- Two of these, above and below a servo, carry a robot's elbow fork. Datum: the elbow axis on the servo's face; the upper arm lies toward −x.
- Servo: M2.5 threads at x = −26 and −40, y = ±11. A 26 mm horn turns on the axis and stands 3 mm out.
- Arm end, level with the servo's face: M3 thread at (−49, 0), 3 mm dowels at (−49, ±9).
- Bearing: 30 × 37 × 4 mm, its middle 3 mm above the face. Its outer ring must sit tight. Radial load 210 N.
- The fork's plate turns 5.5 mm above the face. Its 4 mm stop pin, at 23 mm radius, reaches down to 3 mm above the face.
- The pin travels 60° to each side of +x, and must stop 2° beyond. It can press with 460 N, and no finger may reach it.
- 10 a year.

Bearing seat, stop and dowel holes must agree, so I mill them in one set-up from 6061 plate. Being symmetrical about x, the piece turns over to serve below the servo.

Round the axis it is 5 mm thick with a 27 mm radius. A 36.99 mm seat grips the outer ring on a 1 mm lip, and the lip's 34 mm opening clears the horn.

The stop pin runs in a blind slot, 5 mm wide and 2.5 mm deep, closed all round and too narrow for a finger. Its ends meet the pin 2° beyond the travel. The pin engages 2 mm deep, so 460 N presses with 460 / (4 × 2) = 58 MPa. The slot leaves 2 mm of wall to the bearing and 1.5 mm outside.

Toward the upper arm the plate steps down to 3 mm, so a 1.65 mm M3 head stays below the bearing's face. A 20 × 12 mm window lightens this arm between the servo screws.

The model, in CadQuery:

```python
"""Elbow bracket. Its origin is on the servo's face. It carries one of the fork's bearings; the fork's stop pin runs in its blind way, and meets the ends 2 degrees beyond the elbow's range"""

from math import cos, radians, sin
import cadquery as cq

ELBOW_RANGE = (0, 120)
CLEAR = {2: 2.2, 2.5: 2.7, 3: 3.4, 4: 4.5, 5: 5.5}
LEAD_IN = 0.3
SHAFT_DOWEL = 3
PLUG_HEAD = 7
PLUG_GAP = 0.5
ELBOW_RACE, BRACKET_LIP, BRACKET_R, BRACKET_FAN = (30, 37, 4), (34, 1), 27, 72  # two 6706
BRACKET_ARM_T, BRACKET_HALF, BRACKET_STEP, BRACKET_DOWEL_Y, BRACKET_WINDOW = 3, 15.5, -22, 9, ((-44, -24), (-6, 6), 4)
ELBOW_STOP_R = 23
ELBOW_WAY_W = 5
ELBOW_WAY_DEPTH = 2.5
ELBOW_WAY = ELBOW_RANGE[1] / 2 + 0.75
ELBOW_SERVO_TAIL = 45
PLUG_X = -ELBOW_SERVO_TAIL - PLUG_GAP
BRACKET_T = BRACKET_LIP[1] + ELBOW_RACE[2]
SIDES = (1, -1)


def polar(r, angle):
    return r * cos(radians(angle)), r * sin(radians(angle))


BRACKET_SCREW, BRACKET_DOWELS = [(PLUG_X - PLUG_HEAD / 2, 0)], [(PLUG_X - PLUG_HEAD / 2, s * BRACKET_DOWEL_Y) for s in SIDES]
ELBOW_FACE_HOLES = [(x, y) for x in (-26, -40) for y in (-11, 11)]


def oblong(x, y, r, height):
    return (
        cq.Workplane("XY", origin=(sum(x) / 2, sum(y) / 2, 0))
        .rect(x[1] - x[0], y[1] - y[0])
        .extrude(height)
        .edges("|Z")
        .fillet(r)
    )


def stop_way(r, angle, width, z0, z1):
    """The arc that a stop pin runs in."""
    inner, outer = r - width / 2, r + width / 2
    return (
        cq.Workplane("XY", origin=(0, 0, z0))
        .moveTo(*polar(inner, -angle))
        .threePointArc((inner, 0), polar(inner, angle))
        .tangentArcPoint(polar(outer, angle), relative=False)
        .threePointArc((outer, 0), polar(outer, -angle))
        .tangentArcPoint(polar(inner, -angle), relative=False)
        .close()
        .extrude(z1 - z0)
    )


BRACKET_END, BRACKET_SEAT = PLUG_X - PLUG_HEAD - 1, ELBOW_RACE[1] - 0.01

flank = [polar(BRACKET_R, BRACKET_FAN), (BRACKET_STEP, BRACKET_HALF), (BRACKET_END, BRACKET_HALF)]
bracket = (
    cq.Workplane("XY")
    .polyline(flank + [(x, -y) for x, y in reversed(flank)])
    .threePointArc((BRACKET_R, 0), flank[0])
    .close()
    .extrude(BRACKET_T)
    .edges("|Z")
    .fillet(5)
)

# the thinner arm
bracket = bracket.cut(
    cq.Workplane("XY", origin=(BRACKET_END, -BRACKET_R, BRACKET_ARM_T)).box(
        BRACKET_STEP - BRACKET_END, 2 * BRACKET_R, BRACKET_T - BRACKET_ARM_T, centered=False
    )
)

# the bearing's seat, with its lip and a lead-in
seat = (
    cq.Workplane("XZ")
    .polyline(
        [
            (0, 0),
            (BRACKET_LIP[0] / 2, 0),
            (BRACKET_LIP[0] / 2, BRACKET_LIP[1]),
            (BRACKET_SEAT / 2, BRACKET_LIP[1]),
            (BRACKET_SEAT / 2, BRACKET_T - LEAD_IN),
            (BRACKET_SEAT / 2 + LEAD_IN, BRACKET_T),
            (0, BRACKET_T),
        ]
    )
    .close()
    .revolve(360, (0, 0, 0), (0, 1, 0))
)
bracket = bracket.cut(seat)

bracket = bracket.cut(stop_way(ELBOW_STOP_R, ELBOW_WAY, ELBOW_WAY_W, BRACKET_T - ELBOW_WAY_DEPTH, BRACKET_T))
bracket = bracket.cut(oblong(*BRACKET_WINDOW, BRACKET_ARM_T))

for points, d in ((ELBOW_FACE_HOLES, CLEAR[2.5]), (BRACKET_SCREW, CLEAR[3]), (BRACKET_DOWELS, SHAFT_DOWEL)):
    bracket = bracket.cut(cq.Workplane("XY").pushPoints(points).circle(d / 2).extrude(BRACKET_ARM_T))

result = bracket
```
